A sleeve carries the sliding spider of a probe's front wheel unit and houses its spring. Forty a year.

Datum: the spider's middle plane, plus toward the probe's body.
- The spider is 15 mm thick with a 50 mm bore, and must not shift on the sleeve.
- The sleeve runs on a fixed 42 mm acetal seat. The seat's spring end lies at +33.5 with the legs open and -39.5 with them folded. A flange comes to +44.5 when folded.
- The spring is 40 mm outside. It pushes on an acetal bush whose 40.5 mm flange rests at -94.5; the bush's 35.08 mm shank goes on 11 mm beyond.
- With the legs open, a fixed spider arrives at -108.5 and must stop the sleeve. A 36 mm boss stands 2 mm out of it.

Outside the pipe the legs snap open with 8.6 J. The spring gives 58 to 178 N. Water and silt get in.

The snap-open blow should pass through shoulders, not through a press fit. The far end is therefore a skirt that lands on the fixed spider, bored 37 mm to pass over the boss. A 54 mm collar behind the sliding spider stops that piece in the same instant. The 50.06 mm press seat is spared the blow, but carries the spring's thrust of up to 178 N, which pushes the collar away from the spider. Its 0.06 mm of interference presses with about 9 MPa on 2360 mm², and at a friction of 0.15 holds some 3 kN.

The running bore is 42.25 mm, 0.25 mm over the seat, and extends from +43 to -42. It still covers 9.5 mm of the seat with the legs open, and misses the flange by 1.5 mm when they are folded. Beyond it the bore drops to 41 mm round the spring. A 10 mm floor with a 35 mm bore holds the bush.

The mouth is 49.8 mm outside, so the spider slides over it freely before the press starts. Two rows of three 8 mm holes let silt out.

It is turned from 6061 and hard anodised, since silt rubs in the running bore.

The model, in CadQuery:

```python
"""Front sleeve. Houses the front spring and runs back along its seat, toward the body, as the legs fold."""

import math
import cadquery as cq

SPIDER_T = 15                               # one arm bears the whole pull of 1.5 kN
FLAT_ANGLES = (30, 150, 270)                # the hub's flats, between the arms
FRONT_BOSS_D = 36
FRONT_SLEEVE = (54, 50, 42.25, 41, 45, 35, 48, FRONT_BOSS_D + 1)
SLEEVE_COLLAR_T, SKIRT_L, SLEEVE_PASS = 4, 4, 0.2                           # the mouth is so much under the shank, and passes through the spider
SLEEVE_OUT = 43
SLEEVE_IN, SLEEVE_FLOOR, SLEEVE_RUN = 104.5, 10, 42
FLUSH_D, FLUSH_AT = 8, 8                    # silt leaves by holes at each floor of a sleeve
PRESS_SLEEVE = 0.06


def broken(corners):
    """The outline with its chamfers cut."""
    out = []
    for k, (d, z, *size) in enumerate(corners):
        if not size:
            out.append((d, z))
            continue
        for near in (corners[k - 1], corners[(k + 1) % len(corners)]):
            share = size[0] / math.hypot((near[0] - d) / 2, near[1] - z)
            out.append((d + (near[0] - d) * share, z + (near[1] - z) * share))
    return out


def radial(angle, r, z):
    """A plane at radius r whose normal points outward."""
    x, y = math.cos(math.radians(angle)), math.sin(math.radians(angle))
    return cq.Plane(origin=(r * x, r * y, z), xDir=(0, 0, 1), normal=(x, y, 0))


FLOOR_Z = SLEEVE_FLOOR - SLEEVE_IN


def sleeve_outline(collar, shank, bore, spring_bore, tail, stub, barrel, skirt):
    """A wide sleeve steps down behind the length that runs on the seat."""
    outside, end, behind = shank - SLEEVE_PASS, -SLEEVE_IN - SKIRT_L, -SPIDER_T / 2 - SLEEVE_COLLAR_T
    step = [(tail, -SLEEVE_RUN - 4), (barrel, -SLEEVE_RUN - 4, 1)]
    return [(stub, FLOOR_Z), (stub, -SLEEVE_IN, 0.5), (skirt, -SLEEVE_IN), (skirt, end, 0.3), (tail, end, 0.3), *step, (barrel, behind), (collar, behind, 0.5), (collar, -SPIDER_T / 2, 0.3),
            (shank + PRESS_SLEEVE, -SPIDER_T / 2), (shank + PRESS_SLEEVE, SPIDER_T / 2), (outside, SPIDER_T / 2 + 1),
            (outside, SLEEVE_OUT, 0.6), (bore, SLEEVE_OUT, 0.3), (bore, -SLEEVE_RUN), (spring_bore, -SLEEVE_RUN), (spring_bore, FLOOR_Z)]


FRONT_DRAINS = [(FLUSH_D, FRONT_SLEEVE[6] / 2, FLUSH_D / 2 + 1 - SLEEVE_RUN), (FLUSH_D, FRONT_SLEEVE[4] / 2, FLOOR_Z + FLUSH_AT)]

part = (
    cq.Workplane("XZ")
    .polyline([(d / 2, z) for d, z in broken(sleeve_outline(*FRONT_SLEEVE))])
    .close()
    .revolve(360, (0, 0, 0), (0, 1, 0))
)

for d, r, z in FRONT_DRAINS:
    for angle in FLAT_ANGLES:
        part = part.cut(cq.Workplane(radial(angle, r, z)).circle(d / 2).extrude(-(d / 2 + 2)))

result = part
```
